The fan duct is a hollow wall made of two thin shells, and it is open at the inlet. Design the rim that closes it and leads air in smoothly.

Measure from the pivot along the fan axis. Both shells end at 112 mm. There the outer one has an outside radius of 147 and the inner one an inside radius of 132; each is 1.2 mm thick. Each shell comes as two halves with seams on opposite sides of the duct, and the rim should help hold them in line. The inner shell narrows below the edge toward a 250 mm rotor, so nothing may stand into the stream there. At full thrust, suction lifts the rim with about 40 N. It gets rain, grit and careless hands. There are four ducts on each of 30 aircraft a year, so 120.

I make it one unbroken ring, since a ring across the seams holds all four shell halves in line. It is 294 mm across and hollow. A mould that size isn't earned back on 120 a year, so it is printed in PA12 powder, lying flat.

The nose is a smooth curve from radius 147 over a crest at 119 mm to radius 132. It stands 7 mm above the shells and meets both surfaces without a step. A tongue 1 mm thick reaches 8 mm down inside the outer shell. A skirt of the same thickness reaches 3 mm down around the outside of the inner shell, so nothing touches the stream. The tongue leaves 0.1 mm for glue. The skirt is straight, so that it slips over the inner shell's edge. It clears that edge by 0.3 mm, and the narrower shell at its foot by 1.6 mm. Thickened epoxy must fill this gap, with the inner halves held flush while it sets, or the ring doesn't hold them in line.

The outer shell widens below its edge and the tongue follows it, so the tongue's foot is 2 mm larger in radius than the shell's mouth. The ring therefore goes onto the inner shell first, and the outer halves close round the tongue.

The tongue's bond is about 900 mm round and 8 deep, some 7,000 mm². For 40 N of suction that is ample. Between tongue and skirt the ring is hollowed out to save weight.

The part in build123d (millimetres):

```python
"""Duct lip. The dark inlet rim: a round nose that closes the hollow wall, with a tongue in the cowl (the outer shell) and a skirt round the liner (the inner one)."""

from build123d import *

Z = Vector(0, 0, 1)
BOND = 0.1  # glue line
TRIM = 0.1  # gap between the shells' edges and the nose
LIP = 119
RIM = 112
EXIT = -86
FAN_D = 250
TIP_GAP = 1.8
DUCT_WALL = 1.2
THROAT = FAN_D / 2 + TIP_GAP
COWL = [(136, 124), (142.5, LIP), (147, RIM), (149.5, 96), (150, 68), (147.5, 14), (144, -25)]  # radius, height; a joggle parts it from COWL_SKIRT
COWL_SKIRT = [(143, -26.5), (139.5, -55), (135, EXIT), (133.5, -96)]
LINER = [(143, 123), (137, LIP), (132.5, 113), (128.5, 100), (THROAT, 70)]
LINER_STRAIGHT = 12
LINER_EXIT = (133, -96)  # radius, height; it meets the cowl in a glue line at the exit
LIP_NOSE = [(147, RIM + TRIM), (144.5, 116.5), (140, LIP), (135.3, 116.5), (132.1, RIM + TRIM)]  # radius, height
LIP_WALL, LIP_TONGUE, LIP_SKIRT = 1, 8, 3
FAR = 2000


def block(x=(-FAR, FAR), y=(-FAR, FAR), z=(-FAR, FAR)):
    (x0, x1), (y0, y1), (z0, z1) = sorted(x), sorted(y), sorted(z)
    return Solid.make_box(x1 - x0, y1 - y0, z1 - z0, Plane((x0, y0, z0)))


def rod(at, way, d, length):
    return Solid.make_cylinder(d / 2, length, Plane(at, z_dir=way))


def spun(*runs):
    """A face in the x-z plane from runs of (radius, height): a spline through each run, lines between them."""
    runs = [[Vector(r, 0, z) for r, z in run] for run in runs]
    edges = [Edge.make_spline(run) if len(run) > 2 else Edge.make_line(*run) for run in runs if len(run) > 1]
    return Face(Wire(edges + [Edge.make_line(a[-1], b[0]) for a, b in zip(runs, runs[1:] + runs[:1]) if (a[-1] - b[0]).length > 1e-6]))


def beside_run(run, by):
    """The same run of (radius, height), top first, lying so much farther out."""
    curve = Edge.make_spline(run) if len(run) > 2 else Edge.make_line(*run)
    return [tuple(Vector(p) + Z.cross(curve.tangent_at(Vector(p))) * by)[:2] for p in run]


def closed_runs(*runs):
    """The face between the axis and the runs, drawn on past both ends."""
    (r0, top), (r1, foot) = runs[0][0], runs[-1][-1]
    return spun(*runs, [(r1, foot - 40), (0, foot - 40)], [(0, top + 40), (r0, top + 40)])


def cowl_face(wall):
    return closed_runs(beside_run(COWL, -wall), beside_run(COWL_SKIRT, -wall))


def passage_face(wall):
    return closed_runs(beside_run(LINER, wall)[:-1] + [(THROAT + wall, LINER[-1][1])],
                       [(THROAT + wall, LINER_STRAIGHT), (LINER_EXIT[0] + wall, LINER_EXIT[1])])


def between_shells(wall, foot, top):
    return ((cowl_face(wall) - passage_face(wall)) & block(z=(foot, top))).face()
skirt = 2 * (LIP_NOSE[-1][0] + DUCT_WALL + 0.3)
with BuildPart() as lip:
    revolve(between_shells(DUCT_WALL + BOND, RIM - LIP_TONGUE, RIM + 1), Axis.Z)
    add([rod((0, 0, 0), Z, skirt, LIP), rod((0, 0, 0), Z, FAN_D + 30, RIM - LIP_SKIRT)], mode=Mode.SUBTRACT)
    revolve(spun(LIP_NOSE), Axis.Z)
    revolve(between_shells(DUCT_WALL + BOND + LIP_WALL, 0.8 * RIM, RIM + 4) - block(x=(-FAR, skirt / 2 + LIP_WALL)), Axis.Z, mode=Mode.SUBTRACT)

result = lip.part
```
